- Joins a levelling foot, and at the cabinet's corners also a castor, to the base frame of a 610 kg machine.
- It sits in the inside corner between two steel tubes at right angles, 40 mm high with 8 mm edge radii, and is welded to both. Left-hand and right-hand corners occur.
- The foot has an M16 stem and an 80 mm disc on the floor. The castor has an M12 stem and sweeps a circle of 60 mm radius as it swivels. The two must not touch.
- Six feet share the standing load, about 1,000 N each. Four castors share it while rolling, about 1,500 N each; one may briefly carry double.
- The feet must be adjustable from below.
- 60 a year, indoors, painted with the frame.

I cut a flat pad, 220 by 140 mm, from 16 mm S235 plate by laser and tap it. The thickness comes from the M16 thread, which gets a length of one diameter. Strength asks for less: 3,000 N on a castor 90 mm from the long welded edge gives 270 N·m, about 29 MPa over the 220 mm width.

Foot and castor stand 115 mm apart. The foot's disc takes 40 mm of that and the castor's sweep 60, so 15 mm stay free.

Both threads go right through. The pad can therefore be turned over for the opposite hand, and one part serves every corner. At 16 mm it also fits on the 24 mm flat of the tubes' sides, clear of their rounded edges. The 12 mm corner radius keeps it off the weld where the two tubes meet.

The model, in CadQuery:

```python
"""Foot pad."""

import cadquery as cq

PAD = (220, 140, 16)  # foot pad
PAD_FOOT = (-55, 20)
PAD_CASTOR = (60, 20)


def plate(size, thickness, radius=2):
    return cq.Workplane("XY").rect(size[0], size[1]).extrude(thickness).edges("|Z").fillet(radius)


def make_foot_pad():
    pad = plate(PAD, PAD[2], 12)
    top = cq.Workplane("XY", origin=(0, 0, PAD[2]))
    pad = pad.cut(top.pushPoints([PAD_FOOT]).circle(16 / 2).extrude(-PAD[2]))  # M16
    pad = pad.cut(top.pushPoints([PAD_CASTOR]).circle(12 / 2).extrude(-PAD[2]))  # M12
    return pad


result = make_foot_pad()
```
